Two aluminium housings of a laser head meet face to face, and the beam crosses the joint through a 22 mm hole in each. The part wanted lines the two holes up and keeps fume out of the optics, together with a 26 x 2 O-ring. From the joint face, one housing has a 26 H7 seat 3 mm deep. The other has a 31.6 mm recess 1.6 mm deep for the O-ring, then a 26 H7 seat down to 5 mm. The housings must close fully on each other. Stray infrared light strikes the inside; 300 heads a year.

One short tube does both jobs: it centres the housings and backs up the O-ring from inside. It measures 25.96 mm outside, a sliding fit in the 26 mm seats, so the head can be taken apart again by hand.

It reaches 3 mm into the first housing and 4.8 mm into the second. The 0.2 mm left over lets the faces meet before the sleeve bottoms. Past the O-ring's recess about 2 mm of its full diameter still bears in the second seat, enough to centre it. The O-ring sits round the sleeve and is squeezed from 2 to 1.6 mm as the joint closes.

The bore is 22 mm, the same as the holes, so no edge stands in the beam's way. That leaves a wall of about 2 mm.

It is turned from 6061, which expands with the housings, and anodised black to soak up part of the stray light. Chamfers of 0.5 mm outside ease it into both seats.

The part in OpenSCAD (millimetres):

```openscad
// Cross sleeve.

$fn = 96;

LEAD = 0.5;  // lead-in chamfer of seats and spigots
SLIP = 0.04; // a spigot is this much under its seat

BEAM_D = 22;
// the sleeve that centres the mirror housing on the focus body
CROSS_PILOT = 26;
CROSS_DEPTHS = [3, 5];

// Profile corners up the outside of a round, chamfered at both ends.
function rim(r, z0, z1, c = LEAD) =
    [[r - c, z0], [r, z0 + c], [r, z1 - c], [r - c, z1]];

// Profile corners down a bore, chamfered at both ends.
function throat(r, z1, z0, c = LEAD) =
    [[r + c, z1], [r, z1 - c], [r, z0 + c], [r + c, z0]];

CROSS_SLEEVE = concat(
    rim((CROSS_PILOT - SLIP) / 2, -CROSS_DEPTHS[0], CROSS_DEPTHS[1] - 0.2),
    throat(BEAM_D / 2, CROSS_DEPTHS[1] - 0.2, -CROSS_DEPTHS[0], 0.3)
);

rotate_extrude()
    polygon(CROSS_SLEEVE);
```
